Design the fixed core of a drone's outer-rotor motor. It hangs under a cast tray and carries the windings and both shaft bearings.

Heights are from the tray's underside, up positive.

- Tray floor 2 mm thick, with a reamed 22 mm hole and four 3.4 mm holes on a 29 mm circle. M3 screws reach 6 mm below the underside.
- Water may lie 2 mm deep on the floor and must not reach the bearing.
- Stator: 36 mm bore, from -4.5 to -19.5. Coil ends leave 43 mm free above it.
- Bearings 10 x 19 x 5: upper from 0 to 5, lower from -14.5 to -19.5. The lower takes 118 N upward. The upper must float on a wave washer 0.6 mm high when fitted.
- Peak torque 3.5 N m. The windings' heat leaves through this part.
- 1,500 a year, as light as practical.

Heat and weight point to aluminium, and the round form to turning; I use 6061 bar.

The stem is 35.96 mm across, for bonding the stator on. At 3.5 N m the bond sees only about 0.1 MPa. A 37.6 mm flange stops the stator at its height and bears on the tray.

A 21.94 mm pilot centres the hub in the tray and stands 3 mm above its floor, clear of the water. The upper bearing sits inside it.

The lower seat is 18.99 mm, a light press, with a step above that takes the thrust. The upper is 19.01 mm, so that the ring can slide, and 5.6 mm deep for bearing and washer. Between them the bore is 16.5 mm.

Twelve 6 mm pockets from below save weight. Eight are only 7.5 mm deep, because the M3 threads come down beside them; the other four go 16 mm deep.

CAD program (CadQuery, mm):

```python
"""Stator hub. z = 0 lies 16 above the tray's underside, and z points up."""

import math
import cadquery as cq

PITCH = {3: 0.5}
TAP_DRILL = {3: 2.5}
TRAY_UNDER = -16
BEARING_D = 19
BEARING_W = 5
PRELOAD_GAP = 0.6
STATOR_BORE = 36
STATOR_TOP = -20.5
STATOR_H = 15
STATOR_END = STATOR_TOP - STATOR_H
HUB_TOP, HUB_PILOT, HUB_FLANGE, HUB_BORE, HUB_POCKET_R, HUB_POCKET_D, HUB_POCKETS = -11, 22, 37.6, 16.5, 13.8, 6, 12  # the pilot stands 3 above the tray's floor, out of any water
BEARINGS_Z = (HUB_TOP - BEARING_W, STATOR_END)
SEAT_FIT = 0.01


def polar(r, angle):
    return r * math.cos(math.radians(angle)), r * math.sin(math.radians(angle))


def spin(section, origin=(0, 0, 0)):
    """Revolves corners (r, z) about the vertical through origin."""
    return cq.Workplane("XZ", origin=origin).polyline(section).close().revolve(360, (0, 0, 0), (0, 1, 0))


def blind(at, d, depth, angle=140):
    """A hole that ends in the drill's point."""
    point = d / 2 * math.tan(math.radians(90 - angle / 2))
    return spin([(0, 0), (d / 2, 0), (d / 2, depth), (0, depth + point)], at)


HUB_SCREWS = [polar(14.5, 45 + 90 * k) for k in range(4)]
HUB_PROFILE = [(STATOR_BORE / 2 - 0.5, STATOR_END), (STATOR_BORE / 2 - 0.02, STATOR_END + 0.5), (STATOR_BORE / 2 - 0.02, STATOR_TOP), (HUB_FLANGE / 2, STATOR_TOP),
               (HUB_FLANGE / 2, TRAY_UNDER), (HUB_PILOT / 2 - 0.03, TRAY_UNDER), (HUB_PILOT / 2 - 0.03, HUB_TOP - 0.4), (HUB_PILOT / 2 - 0.4, HUB_TOP)]
FLOAT_R, SEAT_R, PRELOAD_Z = (BEARING_D + SEAT_FIT) / 2, (BEARING_D - SEAT_FIT) / 2, BEARINGS_Z[0] - PRELOAD_GAP
HUB_INSIDE = [(FLOAT_R + 0.3, HUB_TOP), (FLOAT_R, HUB_TOP - 0.3), (FLOAT_R, PRELOAD_Z), (HUB_BORE / 2, PRELOAD_Z),
              (HUB_BORE / 2, STATOR_END + BEARING_W), (SEAT_R, STATOR_END + BEARING_W), (SEAT_R, STATOR_END + 0.3), (SEAT_R + 0.3, STATOR_END)]

# threads are drawn at their major diameter
hub = (
    spin(HUB_PROFILE + HUB_INSIDE)
    .copyWorkplane(cq.Workplane("XY", origin=(0, 0, TRAY_UNDER)))
    .pushPoints(HUB_SCREWS)
    .hole(TAP_DRILL[3], 7 + 3 * PITCH[3])
    .copyWorkplane(cq.Workplane("XY", origin=(0, 0, TRAY_UNDER)))
    .pushPoints(HUB_SCREWS)
    .hole(3, 7)
)

for k in range(HUB_POCKETS):
    at = (*polar(HUB_POCKET_R, 360 / HUB_POCKETS * k), STATOR_END)
    hub = hub.cut(blind(at, HUB_POCKET_D, 7.5 if k % 3 else STATOR_H + 1, 118))

result = hub
```
